A fan motor has to be held in the middle of a blower's air inlet, with its body inside the wheel. Design the support; we need 3,000 a year.

The datum is the centre of the motor's mounting face, outward positive. The face has four M4 threads on a 30 mm radius and a 14 mm lead boss that stands out 6 mm. The inlet ring's outer face is at −10. It is 216 mm in diameter with a 144 mm throat, and has four M4 screw positions on a 101 mm radius, turned 45° from the motor's threads. A wire guard shares these four screws and sits on top of your piece; its flat middle is 13 mm above its feet.

The axis is horizontal. The motor weighs 2.1 kg and is 84 mm in diameter and 78 mm long; the wheel adds 0.8 kg, 88 mm behind the face. Torque is at most 1.4 N·m at 1,600 rpm. Block as little air as you can. The air is damp and greasy.

Air has to pass, so the support is a spider: an 80 mm disc, no wider than the 84 mm motor behind it, with four legs only 16 mm wide.

Each leg steps back 10 mm at 30° to land on the inlet ring, outside its throat. The step starts 67 mm from the axis. Holes of 4.5 mm match the motor and ring screws, and a 16 mm centre hole clears the lead boss.

Motor and wheel overhang the face with a moment of about 1.5 N·m, which puts 5.3 N on each foot. At the disc's edge the leg sees 5.3 × 61 / (16 × 3.42² / 6) = 10 N/mm². Strength is therefore easy; I choose 3.42 mm for stiffness, which rises with the cube of thickness and keeps the wheel from nodding.

It is galvanised steel, cut flat and bent on a brake. With screw heads, the disc stays just under the guard.

CAD program (OpenSCAD, mm):

```openscad
// Motor bracket. A spider with four cranked legs. The motor bears on z = 0.

$fn = 96;

SCREW_HOLE = 4.5;
INLET_D = 216;
GUARD_SCREW_R = 101;
BRACKET_T = 3.42;
BRACKET_R = 3.5;
BRACKET_D = 80;
LEG_W = 16;
LEG_KNEE = 67;
CRANK = 10;
CRANK_ANGLE = 30;
MOTOR_SCREW_R = 30;
LEAD_HOLE = 16;
eps = 0.01;

heel = LEG_KNEE + CRANK / tan(CRANK_ANGLE);
shift = BRACKET_T * tan(CRANK_ANGLE / 2);  // from a bend's lower corner to its upper one, along x

// centres of the bends, in x and z
setback = BRACKET_R * tan(CRANK_ANGLE / 2);
knee_centre = [LEG_KNEE - setback, -BRACKET_R];
heel_centre = [heel + shift + setback, BRACKET_T - CRANK + BRACKET_R];

function arc(centre, r, start, end, steps = 8) = [
    for (i = [0:steps])
        let (a = start + (end - start) * i / steps)
        centre + r * [cos(a), sin(a)]
];

module leg() {
    rotate([90, 0, 0])
        linear_extrude(LEG_W, center = true)
            polygon(concat(
                [[0, 0]],
                arc(knee_centre, BRACKET_R, 90, 90 - CRANK_ANGLE),  // inside of the bend
                arc(heel_centre, BRACKET_R + BRACKET_T, 270 - CRANK_ANGLE, 270),  // outside of the bend
                [[INLET_D / 2, -CRANK], [INLET_D / 2, BRACKET_T - CRANK]],
                arc(heel_centre, BRACKET_R, 270, 270 - CRANK_ANGLE),  // inside of the bend
                arc(knee_centre, BRACKET_R + BRACKET_T, 90 - CRANK_ANGLE, 90),  // outside of the bend
                [[0, BRACKET_T]]
            ));
}

module hole(d) {
    translate([0, 0, -CRANK - eps])
        cylinder(d = d, h = CRANK + BRACKET_T + 2 * eps);
}

difference() {
    union() {
        cylinder(d = BRACKET_D, h = BRACKET_T, $fn = 192);
        for (angle = [45, 135, 225, 315])
            rotate(angle) leg();
    }

    hole(LEAD_HOLE);
    for (angle = [0:90:270]) {
        rotate(angle) translate([MOTOR_SCREW_R, 0, 0]) hole(SCREW_HOLE);
        rotate(angle + 45) translate([GUARD_SCREW_R, 0, 0]) hole(SCREW_HOLE);
    }
}
```
